A fibre-optic cable comes up through a mine robot's roof into a guide that swivels freely. The guide turns on this hollow pivot, and the cable runs through it. Heights are from the underside of the guide's foot, in mm.

- Foot: steel, 20 thick, with a 25 bore. The pivot is fixed in it.
- Below, a bronze bush of 25 bore, chamfered 0.5 at both ends, runs from −0.1 to −20. The pivot turns in it, and must not lift out.
- Cable: 3 across. From below it arrives leaning up to 14° to any side, and there it must not bend tighter than R60. Above, it leaves straight up.
- A snag puts 500 N sideways on the guide, 235 above the datum.
- Damp and coal dust, little care.
- One per robot, 40 a year.

The lower mouth matters most, because the cable leans on it. The 12 mm bore opens there to 20 over the last 22 mm. This flare leaves the bore on a 60 mm radius and ends at a lean of 20°, more than the cable's 14°. The upper mouth needs only a 3 mm round.

The snag bends the pin by 500 N × 235 mm = 118 N m where it leaves the foot. A 24.95 mm pin with a 12 mm bore has a modulus of 1,440 mm³, so it sees 82 MPa, which stainless 304 bears. It also stays smooth for the cable without plating.

The upper 20 mm is 0.02 oversize and pressed into the foot, under a collar 32 across. An oversize of 0.04 is too tight for a hollow pin: the foot would grip it with about 105 MPa, which puts 270 MPa round the bore, and annealed 304 yields at about 210. At 0.02 this halves to 135 MPa; collar and circlip still keep the foot from lifting off. The journal below is 24.95, which turns freely in the bush. A groove for a 25 mm circlip lies 0.1 mm under the bush and stops the pin lifting out.

Everything is round, so it is turned from bar.

The part in build123d (millimetres):

```python
"""Swivel pin."""

import math
from build123d import *

CIRCLIP = {15: (14.3, 1, 2.2, 3.6), 20: (19, 1.2, 2.6, 4), 25: (23.9, 1.2, 3, 4.4), 30: (28.6, 1.5, 3.5, 5), 50: (47, 2, 5.1, 6.9)}  # DIN 471: groove, thickness, width, lug
CHAMFER = 0.5
PLAY = 0.05
PIN_PRESS = 0.02  # interference in the foot; at 0.04 the hollow pin would yield round its bore


def groove(diameter, floor, start, end):
    """The four corners of a square groove in a turned outline."""
    return [(diameter, start, 0), (floor, start), (floor, end), (diameter, end, 0)]


def clip_groove(shaft, face, way=1, diameter=None):
    """A DIN 471 groove whose bearing flank lies at face, listed with z rising."""
    floor, thick, *_ = CIRCLIP[shaft]
    return groove(diameter or shaft, floor, *sorted((face, face + way * (thick + (0.15 if thick == 2 else 0.1)))))


PLINTH_Z = 560
SPINE = [(-355, PLINTH_Z), (-155, PLINTH_Z), (-65, 744), (133, 789), (288, 870), (515, 870), (612, 766)]  # the robot's roof in side view, as y and z in the robot's own heights; the fifth point is on its crest
SHEAVE_R = 60
CREST_Z, DOUBLER = SPINE[4][1], (212, 170, 4)  # a plate under the crest spreads a knock on the guide
DOUBLER_Z = CREST_Z - DOUBLER[2]
FOOT_Z = 878
FOOT = (92, 56, 20)
SWIVEL_PIN = [(12, -14, -SHEAVE_R), (20, -25, 0), (25 - PLAY, -25), *clip_groove(25, DOUBLER_Z - 8.1 - FOOT_Z, -1, 25 - PLAY), (25 - PLAY, -1), (25 + PIN_PRESS, 0), (25 + PIN_PRESS, FOOT[2]),
              (32, FOOT[2]), (32, FOOT[2] + 4), (12, FOOT[2] + 4, -3)]


def outline(corners):
    """A face through corners (x, y); a third value chamfers that corner, or rounds it if it is negative."""
    points, runs = [Vector(c[:2]) for c in corners], []
    for k, (corner, p) in enumerate(zip(corners, points)):
        size = corner[2] if len(corner) > 2 else 0
        back, ahead = (points[k - 1] - p).normalized(), (points[(k + 1) % len(points)] - p).normalized()
        half = math.radians(back.get_angle(ahead)) / 2
        leg = size if size >= 0 else -size / math.tan(half)
        crown = [p - (back + ahead).normalized() * size * (1 / math.sin(half) - 1)] if size < 0 else []
        runs.append([p + back * leg, *crown, p + ahead * leg] if size else [p])
    edges = []
    for run, following in zip(runs, runs[1:] + runs[:1]):
        if len(run) > 1:
            edges.append(Edge.make_three_point_arc(*run) if len(run) == 3 else Edge.make_line(*run))
        edges.append(Edge.make_line(run[-1], following[0]))
    face = Face(Wire(edges))
    return face if face.normal_at().Z > 0 else -face


def section(corners, edge=CHAMFER):
    """Half the section of a turned piece, from corners (diameter, z) that run anticlockwise; square outer corners are chamfered."""
    points, out = [Vector(c[0] / 2, c[1]) for c in corners], []
    for k, (corner, p) in enumerate(zip(corners, points)):
        a, b = p - points[k - 1], points[(k + 1) % len(points)] - p
        square = p.X > 0 and a.normalized().cross(b.normalized()).Z > 0.999
        out.append((p.X, p.Y, corner[2] if len(corner) > 2 else min(edge, 0.3 * a.length, 0.3 * b.length) * square))
    return Plane.XZ * outline(out)


def turned(corners, edge=CHAMFER, mode=Mode.ADD):
    revolve(section(corners, edge), Axis.Z, mode=mode)


corners = SWIVEL_PIN
edge = CHAMFER

with BuildPart() as piece:
    turned(corners, edge)

result = piece.part
```
